Strap winches plug into both ends of a telescopic lifting beam, and this is the piece that plugs in. Use the arm's locking pin as datum: 12 mm, horizontal, through the arm's axis, 80 mm inside the arm's open end. The arm is 39 square inside.

The winch sits on a tray 110 wide along the beam, fixed on top of this piece. On one end of the beam the tray's centre is 162 mm outside the pin, on the other 242 mm, and one piece should suit both. The strap is rated for 450 kg and pulls down on both sides of the tray, 50 and 170 from the arm's axis, 8.8 kN in all. Crews pull the winches off by hand when they aren't needed. Outdoors; 80 a year.

The longer position decides the section. There the pull acts 162 mm outside the arm, so 8.8 kN makes 1.43 kNm. A 35 x 35 x 4 square tube in S355 takes that at about 350 MPa. The uneven sides also twist it, which brings the total to about 370 MPa, slightly over the yield of 355 MPa and with nothing in reserve. So the piece is a solid 35 mm square bar in S355, which takes bending and twist together at about 250 MPa, against a yield of 345 MPa at this thickness. The longer position is still to be load-tested. A tube with a 3 mm wall would reach about 415 MPa from bending alone. The bar has 2 mm of room on each side in the arm, so it slides in by hand. It weighs 2.8 kg, 1.7 kg more than the 4 mm tube.

The bar's long edges are rounded to 6 mm. In the shorter position the strap passes under the bar and turns over a lower edge, and a sharp one would cut it. All four are round, so the bar fits either way up.

Two pin holes, 80 mm apart, let the same piece serve both ends. In the longer position the unused hole lies right at the arm's mouth, where bending is highest. It passes through the sides at mid-height, where it costs little strength, and the stresses above include it.

The holes are 14 mm for a 12 mm pin, since the bar sits askew in its clearance. The piece is 307 mm long and ends 8 mm short of the tray's outer edge, under cover. It is sawn, milled along its edges and drilled.

The part in build123d (millimetres):

```python
"""Winch stub. The origin is the middle of its length and x runs outward; the pin's axis is at x = -55.5 in the shorter position and at x = -135.5 in the longer one."""

from math import radians, tan
from build123d import *

X, Y, Z = Vector(1, 0, 0), Vector(0, 1, 0), Vector(0, 0, 1)
CUT = Mode.SUBTRACT
INNER_PIN_HOLE = 14  # the 12 mm pin goes through by hand though the stub sits askew in the arm
STUB, STUB_EDGE, STUB_START, REEL_PIN_X, REEL_STEP = 35, 6, 822, 920, 80  # the strap turns over a lower edge, so the edges are as round as a 12 mm bar
REEL_X = 1082
REEL_W = 110


def place(at, z=Z, x=None):
    """A place whose z axis points along z."""
    z = Vector(z)
    return Location(Plane(origin=at, z_dir=z, x_dir=x or (X if abs(z.X) < 0.9 else Y)))


def turned(profile, mode=Mode.ADD, at=Location()):
    """Revolves the points (radius, z) about z."""
    with BuildSketch(Plane(at * Location(Plane.XZ))) as outline:
        Polygon(*profile, align=None)
    revolve(outline.sketch, Axis(at.position, Plane(at).z_dir), mode=mode)


def hole(at, along, d, depth):
    return {"at": list(at), "along": list(along), "d": d, "depth": depth}


def drill(holes):
    """Cuts drilled holes with their 118 degree points; threads are plain at the major diameter."""
    for h in holes:
        r, depth = h.get("ream", h["d"]) / 2, h["depth"]
        mouth = [(h["tap"] / 2, 0), (h["tap"] / 2, h["tap_depth"]), (r, h["tap_depth"])] if "tap" in h else [(r, 0)]
        turned([(0, 0), *mouth, (r, depth), (0, depth + r / tan(radians(59)))], CUT, place(h["at"], h["along"]))


STUB_END = REEL_X + REEL_W / 2 - 8
STUB_LENGTH, STUB_MID = STUB_END - STUB_START, (STUB_END + STUB_START) / 2
STUB_HOLES = [hole((REEL_PIN_X - s - STUB_MID, -STUB / 2, 0), Y, INNER_PIN_HOLE, STUB + 2) for s in (0, REEL_STEP)]

with BuildPart() as stub:
    with BuildSketch(Plane.YZ):  # solid, for the bending at the arm's mouth
        RectangleRounded(STUB, STUB, STUB_EDGE)
    extrude(amount=STUB_LENGTH / 2, both=True)
    drill(STUB_HOLES)

result = stub.part
```
